Each wheel of a small robot turns on two ball bearings on a fixed 12 mm axle, and something must keep their inner rings apart. The rings are 15.8 mm across, with 0.3 mm chamfers in their bores, and their facing sides are 27 mm apart; the hub round this gap turns, and its bore narrows to 15.6 mm. The same part also fills a 27 mm gap between a frame plate and a bearing on two of the axles. A sideways skid can push with 330 N along the axle, and the robot needs eight a year, all indoors.

This part stands still while the hub turns round it, so it may touch the inner rings only. An outside diameter of 15 mm stays inside the 15.8 mm rings and leaves 0.3 mm all round to the 15.6 mm bore. That bore also keeps the spacer in line while the axle is pushed through. Its own bore of 12.2 mm slides over the axle.

The length is 26.9 mm. The 0.1 mm of play makes sure that the bearings seat on their shoulders and aren't forced apart.

It is turned from 6061 bar, faced and drilled from both ends. The 0.5 mm edge chamfers leave a contact ring from 12.6 to 14 mm, or 29 mm². A 330 N push gives 11 MPa there, which aluminium carries easily. Because both gaps are 27 mm, one length serves all eight places.

The model, in CadQuery:

```python
"""Hub spacer. Stands between the inner rings of a hub's two bearings."""

import cadquery as cq

BEARING_W = 6
LEAD_IN = 0.5
SPACER_BORE = 12.2
BELT_W = 15
WHEEL_W = 22
PULLEY_RIM = 1.5
LANE_W = BELT_W + 0.5
SPACER_D = 15
PULLEY_W = PULLEY_RIM + LANE_W
HUB_W = PULLEY_W + WHEEL_W


def sleeve(d, bore, length):
    return (
        cq.Workplane("XY")
        .circle(d / 2)
        .extrude(length)
        .edges("%CIRCLE")
        .chamfer(LEAD_IN)
        .faces(">Z")
        .workplane()
        .hole(bore)
    )


gap = HUB_W - 2 * BEARING_W

result = sleeve(SPACER_D, SPACER_BORE, gap - 0.1)
```
